We need the shaft for a small universal motor's rotor, 200,000 a year. It idles at 30,000 rpm, and its first bending speed must lie above that. The rotor weighs 390 g. A jam puts 1.5 N m through the drive end.

Positions are in mm from the threaded tip:
- M6 x 1 nut on the first 7; it must reach a pinion bored 6.35 H7, from 8.5 to 21.5.
- Bearing 629 (9 x 26 x 8), 21.5 to 29.5. The nut clamps pinion and inner ring against a shoulder of at least 11.
- Fan bored 11.5 H8, pressed on, 31.5 to 49.
- Insulating sleeve moulded on, 49 to 160.5. Its outside is 13.5 under the core (66.7 to 121.7) and 11.4 at the least under the commutator (from 136.2). Leave it 1.2 of wall.
- Bearing 607 (7 x 19 x 6), 161 to 167, on a shoulder of 9. There are 3 mm free behind it.

Bending stiffness sets the thickness, and the sleeve's wall limits it: 13.5 - 2.4 leaves 11.1 mm under the core, so I take 11. Under the commutator 11.4 - 2.4 leaves 9, which is also the rear bearing's shoulder. The step is a taper from 132 to 134 mm.

The sleeve also hands the core's torque to the shaft, and on a plain 11 mm only its shrinkage would hold it. So three straight-knurled bands key it, each 10 mm long, starting at 70, 89 and 108 mm. Each has 43 grooves, rolled 0.2 mm deep. Their crests may reach 11.1 mm at most, as drawn, to leave the sleeve its wall.

C45 is turned from bar, induction hardened at pinion seat and front journal, and ground between 2 mm centre holes. Reliefs 0.9 wide and 0.2 deep let the wheel run out at both bearing shoulders.

The front journal stops at 22, so the bearing stands 0.5 mm proud and the pinion clamps its ring. The fan's seat, 11.59 mm, gives a press of up to 0.09 and doubles as the bearing's shoulder; its 0.25 chamfer leaves 11.09 of face.

A 4.7 mm undercut, 2 long, lets the nut run up to the pinion. Besides the nut's pull, this neck sees at most 16T/πd³ = 74 MPa of shear at 1.5 N m.

With an undercut of only 1.5 mm, the pinion's seat would start at 8.5 mm, level with the pinion's face. The bearing alone may be 0.12 mm narrower than 8, and then the nut could stop on the end of the seat and leave the pinion loose. With 2 mm, the seat starts at 9 and the pinion stands 0.5 mm proud.

The part in CadQuery (millimetres):

```python
"""Shaft."""

from math import radians, tan
import cadquery as cq

LENGTH, EDGE, TIP_EDGE = 168, 0.5, 0.8
THREAD_D = 6
THREAD_L = 7
NECK_D, NECK_L = 4.7, 2  # an undercut, so that the nut runs right up to the pinion, which stands 0.5 proud of its seat
PINION_D, PINION_Z = 6.35, THREAD_L + NECK_L
FRONT_D, FRONT_Z = 9, 22  # bearing 629, 9 x 26 x 8
SHOULDER_Z = FRONT_Z + 7.5  # the bearing stands 0.5 proud, so that the nut clamps it
REAR_D, REAR_Z, TAIL_D = 7, 161, 9  # bearing 607, 7 x 19 x 6, and the shoulder that it asks for
CORE_SHAFT_D, TAIL_Z, TAIL_TAPER = 11, 132, 2  # thick enough to keep the first bending speed above the idle speed
KNURLS_Z, KNURL_L = (70, 89, 108), 10  # bands that key the sleeve
KNURL_D, KNURL_DEPTH, KNURL_GROOVES = 11.1, 0.2, 43  # over the crests, at most, to leave the sleeve its wall
RELIEF_W, RELIEF_DEPTH, CENTRE_D = 0.9, 0.2, 2  # grinding reliefs and centre holes
FAN_PRESS = 0.09
FAN_Z = 31.5
FAN_BORE = 11.5
FAN_SEAT_D = FAN_BORE + FAN_PRESS  # also the front bearing's shoulder, 11 at least
HUB_L = 17.5
SLEEVE_Z = FAN_Z + HUB_L


def make_shaft():
    centre_depth = CENTRE_D / 2 / tan(radians(30))
    shaft = (
        cq.Workplane("XZ")
        # front centre hole and thread
        .moveTo(0, centre_depth)
        .lineTo(CENTRE_D / 2, 0)
        .lineTo(THREAD_D / 2 - TIP_EDGE, 0)
        .lineTo(THREAD_D / 2, TIP_EDGE)
        .lineTo(THREAD_D / 2, THREAD_L)
        # neck
        .lineTo(NECK_D / 2 + EDGE, THREAD_L)
        .tangentArcPoint((NECK_D / 2, THREAD_L + EDGE), relative=False)
        .lineTo(NECK_D / 2, PINION_Z - EDGE)
        .tangentArcPoint((NECK_D / 2 + EDGE, PINION_Z), relative=False)
        .lineTo(THREAD_D / 2, PINION_Z)
        # pinion seat
        .lineTo(PINION_D / 2, PINION_Z + EDGE)
        .lineTo(PINION_D / 2, FRONT_Z - EDGE)
        .tangentArcPoint((PINION_D / 2 + EDGE, FRONT_Z), relative=False)
        # front bearing seat and its relief
        .lineTo(FRONT_D / 2 - EDGE, FRONT_Z)
        .lineTo(FRONT_D / 2, FRONT_Z + EDGE)
        .lineTo(FRONT_D / 2, SHOULDER_Z - RELIEF_W)
        .lineTo(FRONT_D / 2 - RELIEF_DEPTH, SHOULDER_Z - RELIEF_W)
        .lineTo(FRONT_D / 2 - RELIEF_DEPTH, SHOULDER_Z)
        # fan seat
        .lineTo(FAN_SEAT_D / 2 - EDGE / 2, SHOULDER_Z)
        .lineTo(FAN_SEAT_D / 2, SHOULDER_Z + EDGE / 2)
        .lineTo(FAN_SEAT_D / 2, SLEEVE_Z)
        # core and tail
        .lineTo(CORE_SHAFT_D / 2, SLEEVE_Z + EDGE)
        .lineTo(CORE_SHAFT_D / 2, TAIL_Z)
        .lineTo(TAIL_D / 2, TAIL_Z + TAIL_TAPER)
        .lineTo(TAIL_D / 2, REAR_Z)
        # rear bearing seat, its relief and the rear centre hole
        .lineTo(REAR_D / 2 - RELIEF_DEPTH, REAR_Z)
        .lineTo(REAR_D / 2 - RELIEF_DEPTH, REAR_Z + RELIEF_W)
        .lineTo(REAR_D / 2, REAR_Z + RELIEF_W)
        .lineTo(REAR_D / 2, LENGTH - TIP_EDGE)
        .lineTo(REAR_D / 2 - TIP_EDGE, LENGTH)
        .lineTo(CENTRE_D / 2, LENGTH)
        .lineTo(0, LENGTH - centre_depth)
        .close()
        .revolve(360, (0, 0, 0), (0, 1, 0))
    )
    # knurled bands
    for z in KNURLS_Z:
        band = cq.Workplane("XY", origin=(0, 0, z)).circle(KNURL_D / 2).extrude(KNURL_L)
        grooves = (
            cq.Workplane("XY", origin=(0, 0, z))
            .polarArray(KNURL_D / 2, 0, 360, KNURL_GROOVES)
            .polygon(4, 2 * KNURL_DEPTH)  # a square on its corner cuts a V of 90 degrees
            .extrude(KNURL_L)
        )
        shaft = shaft.union(band).cut(grooves)
    return shaft


result = make_shaft()
```
